- Guides a slider that carries a support bar to the left or right side of a machine, and holds the slider down.
- Working places: 120 mm to each side of the rail's middle. The slider is 48 mm wide along the rail, with a gap of 20.4 mm in its middle for a bar, and at most 52 mm across it.
- A 20 mm square bar crosses over the rail inside the slider, with its underside 10 mm above the floor.
- Force at either working place: up to 1,550 N, level and square to the rail.
- The floor is 2 mm aluminium sheet, drilled where the rail needs it and screwed from below.
- An end block closes each end, held by an M4 screw along the rail, 5 mm above the floor.
- Moved by hand between patients; wiped with disinfectant.
- 1,500 needed yearly.

The slider must run along the rail, resist a push across it and not lift off. A T-section does all three, and as it is the same all along, I saw it from an extruded 6061 profile and anodise it against wear and disinfectant.

The section is 10 mm high, so the bar rests on its top. The head is 40 mm wide and 5 mm thick over a 24 mm neck, which leaves an 8 mm ledge on each side to hold the slider down. The slider touches it over 48 − 20.4 = 27.6 mm, so 1,550 N presses on the head's flank with 11 MPa.

At 288 mm the rail ends flush with the slider in both working places. Four M5 threads stand at ±40 and ±120 mm, so the force meets a screw directly under the slider. An M4 thread in each end takes the end block.

The part in build123d (millimetres):

```python
"""Cross rail."""

from build123d import *

SIDES = (-1, 1)  # near side, far side
RAIL_HALF = 144
RAIL_W = 40
RAIL_NECK = 24
RAIL_H = 10
RAIL_HEAD = 5
RAIL_SCREWS = (-120, -40, 40, 120)
AHEAD, ACROSS, UP = Vector(1, 0, 0), Vector(0, 1, 0), Vector(0, 0, 1)


def at(x, y, z, up=UP, ahead=None):
    """A place with the piece's z along up and its x along ahead."""
    up = Vector(up)
    return Plane((x, y, z), x_dir=ahead or (ACROSS if abs(up.X) > 0.99 else AHEAD), z_dir=up).location


def turned(profile):
    """A piece revolved about z from (radius, z) corners."""
    with BuildPart() as piece:
        with BuildSketch(Plane.XZ):
            Polygon(*profile, align=None)
        revolve(axis=Axis.Z)
    return piece.part


PITCH = {2: 0.4, 3: 0.5, 4: 0.7, 5: 0.8, 6: 1}
TAP_DEEP = {2: 5, 3: 6, 4: 10, 5: 12}


def tapped(d, deep=None):
    """A blind tapped hole going down from z = 0: thread, drilled run-out and drill point."""
    deep, core = deep or TAP_DEEP[d], (d - PITCH[d]) / 2
    floor = deep + 3 * PITCH[d]
    return turned([(0, 0), (0, -floor - 0.6 * core), (core, -floor), (core, -deep), (d / 2, -deep), (d / 2, 0)])


def tee(play=0):
    """Half of the rail's section as (x, z), from the foot up."""
    neck, head, under = RAIL_NECK / 2 + play, RAIL_W / 2 + play, RAIL_H - RAIL_HEAD - play
    return [(neck, 1 if play else 0), (neck, under), (head, under), (head, RAIL_H + play)]


RAIL_SECTION = tee() + [(-x, z) for x, z in tee()[::-1]]

with BuildPart() as rail:
    with BuildSketch(Plane.XZ):
        Polygon(*RAIL_SECTION, align=None)
    extrude(amount=RAIL_HALF, both=True)
    with Locations(*[(0, y) for y in RAIL_SCREWS]):
        Hole(2.5)
    with Locations(*[at(0, s * RAIL_HALF, RAIL_H / 2, s * ACROSS) for s in SIDES]):
        add(tapped(4), mode=Mode.SUBTRACT)

result = rail.part
```
